Two cross members carry a dicing saw's machine base on rubber mounts, 400 members a year. Each spans 498.4 between the inner faces of two side rails of 50.8 square steel tube, and its top is level with theirs. Measured from mid-span, the front member carries mounts at −210 and +210 with 760 N on each, the rear one a single mount at +50 with 1,270 N. A mount is 70 across and stands on a 1.9 shim; an M12 screw enters its 18 deep thread from below. A cable tray also lies on top of both members, held by M4 screws at +108 and +156. The mounts give 400 to 670 N/mm, and the members should be at least ten times as stiff. The room is dry.

The rails are 50.8 square steel tube, so the bearer is the same S235 tube with a wall of 3, sawn square to 498.4 and welded between them. The rear load is the worst: 1,270 × 299 × 199 / 498 = 152 N·m. At the drilled section that makes about 25 MPa. The tube gives 0.07 mm there, which makes it nearly thirty times as stiff as the mount.

The M12 heads sit inside, against the top wall, through holes of 13.5. Holes of 19 in the bottom wall let the heads and the key in. Both bearers get all three mount positions, so that one drilling pattern serves front and rear. A wall of 3 is thin for an M4 thread, so the tray's two holes are 6 wide and take rivet nuts. The bearer is powder-coated with the welded frame.

The part in build123d (millimetres):

```python
"""Bearer."""

from dataclasses import dataclass, replace
from build123d import *

UP = (0, 0, 1)
DOWN = (0, 0, -1)
RIGHT = (1, 0, 0)
BACK = (0, 1, 0)
SIDES = (-1, 1)
CUT = Mode.SUBTRACT
SHEET = 1.52
TUBE, TUBE_WALL, TUBE_CORNER = 50.8, 3, 5
SLIM_WALL = 2
SLIM_CORNER = 3
FRAME_X = 300
FRAME_Z0 = 85
BEARER_TOP = 450
RING_ZS = (FRAME_Z0 + TUBE / 2, BEARER_TOP - TUBE / 2)
CHUCK_Y = 222
MOUNTS = ((-210, CHUCK_Y), (210, CHUCK_Y), (50, 800))
TRAY_X = 132
TRAY_TOP = BEARER_TOP + SHEET


def facing(point, way):
    """The place at point whose Z looks along way."""
    return Plane(point, z_dir=way).location


def about(middle, half):
    return middle - half, middle + half


BEARERS = [Pos(0, y, RING_ZS[1]) for _, y in MOUNTS[1:]]
HEADS = {"Cap": {3: (5.5, 3), 4: (7, 4), 5: (8.5, 5), 6: (10, 6), 8: (13, 8), 12: (18, 12)}, "Button": {3: (5.7, 1.65), 4: (7.6, 2.2)}, "Sunk": {3: (6.72, 1.86)}}
PITCH = {3: 0.5, 4: 0.7, 5: 0.8, 6: 1, 8: 1.25, 12: 1.75, 16: 2}
CLEARANCE = {3: 3.4, 4: 4.5, 5: 5.5, 6: 6.6, 8: 9, 12: 13.5}
RIVET_NUT_D = {3: 5, 4: 6, 5: 7}
CLINCH_NUTS = {3: (4.2, 6.3, 1.5), 4: (5.4, 7.9, 2)}


@dataclass(frozen=True)
class Fixing:
    """Like screws. Each place lies under a head; the shank passes grip before its thread bites. A thin wall has a nut."""
    head: str
    d: int
    length: int
    grip: float
    places: tuple
    nut: str = ""
    wall: float = 0

    @property
    def name(self):
        return f"{self.head} screw M{self.d}x{self.length}"

    @property
    def nut_name(self):
        return f"{self.nut} nut M{self.d}"

    @property
    def hole(self):
        return RIVET_NUT_D[self.d] if self.nut == "Rivet" else CLINCH_NUTS[self.d][0] if self.nut else self.d

    def in_tube(self):
        return replace(self, nut="Rivet", wall=0)

    def in_sheet(self, wall):
        return replace(self, nut="Clinch", wall=wall)

    def at(self, *places):
        return replace(self, places=tuple(place * seat for place in places for seat in self.places))

    def seen_from(self, place):
        return self.at(place.inverse())


def fixing(head, d, length, way, grip, seats):
    return Fixing(head, d, length, grip, tuple(facing(seat, -Vector(way)) for seat in seats))


MOUNT_SCREWS = fixing("Cap", 12, 20, UP, TUBE_WALL, [(x, y, BEARER_TOP - TUBE_WALL) for x, y in MOUNTS])
TRAY_SCREWS = fixing("Button", 4, 12, DOWN, SHEET, [(TRAY_X + s * 24, y, TRAY_TOP) for _, y in MOUNTS[1:] for s in SIDES]).in_tube()


def rounds(places, d, zs, mode=Mode.ADD):
    with Locations(*[place * Pos(0, 0, sum(zs) / 2) for place in places]):
        Cylinder(d / 2, abs(zs[1] - zs[0]), mode=mode)


def clear(screws, sink=0):
    """Clearance holes, countersunk or counterbored sink deep."""
    head_d, head_h = HEADS[screws.head][screws.d]
    rounds(screws.places, CLEARANCE[screws.d], (-screws.grip, 0), CUT)
    if sink:
        rounds(screws.places, head_d + 1, (0, sink), CUT)
    if screws.head == "Sunk":
        with Locations(*[place * Pos(0, 0, -head_h / 2) for place in screws.places]):
            Cone(screws.d / 2, head_d / 2, head_h, mode=CUT)


def tap(screws):
    """Tapped holes, or plain ones for the screws' nuts."""
    rounds(screws.places, screws.hole, (-screws.length - 3 * PITCH[screws.d], -screws.grip), CUT)


def outline(points):
    """A face through (u, v), or (u, v, radius) at a rounded corner."""
    area = sum(a[0] * b[1] - b[0] * a[1] for a, b in zip(points, points[1:] + points[:1]))
    with BuildSketch(mode=Mode.PRIVATE) as sketch:
        Polygon(*[p[:2] for p in points[::1 if area > 0 else -1]], align=None)
        for u, v, radius in (p for p in points if len(p) == 3):
            fillet(sketch.vertices().sort_by_distance((u, v, 0))[0], radius)
    return sketch.sketch


def oblong(us, vs, radius=None):
    return [(u, v, radius) if radius else (u, v) for u, v in ((us[0], vs[0]), (us[1], vs[0]), (us[1], vs[1]), (us[0], vs[1]))]


def prism(axis, shape, span, mode=Mode.ADD):
    """Extrudes an outline or sketch along X (drawn in y, z), Y (x, z) or Z (x, y)."""
    plane, way = {"X": (Plane.YZ, RIGHT), "Y": (Plane.XZ, BACK), "Z": (Plane.XY, UP)}[axis]
    face = outline(shape) if isinstance(shape, list) else shape
    extrude(Pos(Vector(way) * min(span)) * (plane * face), abs(span[1] - span[0]), dir=way, mode=mode)


def box_tube(axis, width, height, span):
    wall, corner = (TUBE_WALL, TUBE_CORNER) if width == height else (SLIM_WALL, SLIM_CORNER)
    prism(axis, oblong(about(0, width / 2), about(0, height / 2), corner), span)
    prism(axis, oblong(about(0, width / 2 - wall), about(0, height / 2 - wall), corner - wall), span, CUT)


with BuildPart() as p:
    box_tube("X", TUBE, TUBE, about(0, FRAME_X - TUBE))
    for place in BEARERS:
        clear(MOUNT_SCREWS.seen_from(place), sink=TUBE)
    tap(TRAY_SCREWS.seen_from(BEARERS[0]))

result = p.part
```
